Two contact decks stand one behind the other, and in each pole a link must join their lower terminals, so that either deck can feed the load.

The terminals' facing surfaces are 124.06 mm apart. Each terminal is 7.94 mm thick and has two 9 mm holes, 36 mm apart across the pole and 84 mm below the centre line. The link alone sets the spacing of the decks at this height.

It carries 1250 A continuously in air of 50 °C or more, and 26 kA for one second. At the 55 kA peak, the next pole 120 mm away pushes it sideways: 2e-7 x 55,000² / 0.12 x 0.124 = 625 N.

The deck bodies end 70 mm below the centre line, and the washers of the busbar bolts begin at 106 mm. Stay within the terminals' 80 mm width.

Four go into each switch, 6,000 a year.

A straight copper bar is the shortest path between the two terminals, and its length can also space the decks. I saw it from 63.5 x 15.875 mm bar, grind the ends to 124.06 mm, tap them and tin the piece.

The section is 1008 mm²: 1250 / 1008 = 1.2 A/mm², with a loss of about 4 W. One second at 26 kA warms it by only some 4 K. The whole end face presses on the terminal, so the joint has nearly the full section too.

Each end has two M8 threads on 36 mm centres, reached through the terminals from outside the decks. The threads are 18 mm deep, because copper is soft. The bar's thickness leaves 3.9 mm of copper to each side of them.

It stands 6 mm clear of the deck bodies and well clear of the busbar washers.

The model, in build123d:

```python
"""Load link. It stands on the rear terminal at z = 0, with x across the pole; its axis lies 84 mm below the decks' centre line."""

from collections import namedtuple
from build123d import *

def sizes(**named):
    """The sizes of one feature, by name."""
    return namedtuple("Sizes", named)(**named)


COPPER = 7.94  # 5/16 in strip for pads of 8
TAP_DRILL, TAP_LEAD = {3: 2.5, 4: 3.3, 5: 4.2, 6: 5, 8: 6.8, 10: 8.5}, 4
DECKS = [240, 108]  # terminal planes of source I and source II
LINK_BOLT_X = 18
LINK_THREAD = 18
LINK_BAR = sizes(width=63.5, thick=15.875)
LINK_LENGTH = DECKS[0] - DECKS[1] - COPPER
FLOOR = (Align.CENTER, Align.CENTER, Align.MIN)
SIDES = (1, -1)


def bore(d, depth, start, way):
    with Locations(Plane(start, z_dir=way)):
        Cylinder(d / 2, depth, align=FLOOR, mode=Mode.SUBTRACT)


with BuildPart() as part:
    Box(*LINK_BAR, LINK_LENGTH, align=FLOOR)
    for z, way in ((0, 1), (LINK_LENGTH, -1)):
        for s in SIDES:
            bore(8, LINK_THREAD, (s * LINK_BOLT_X, 0, z), (0, 0, way))
            bore(TAP_DRILL[8], LINK_THREAD + TAP_LEAD, (s * LINK_BOLT_X, 0, z), (0, 0, way))

result = part.part
```
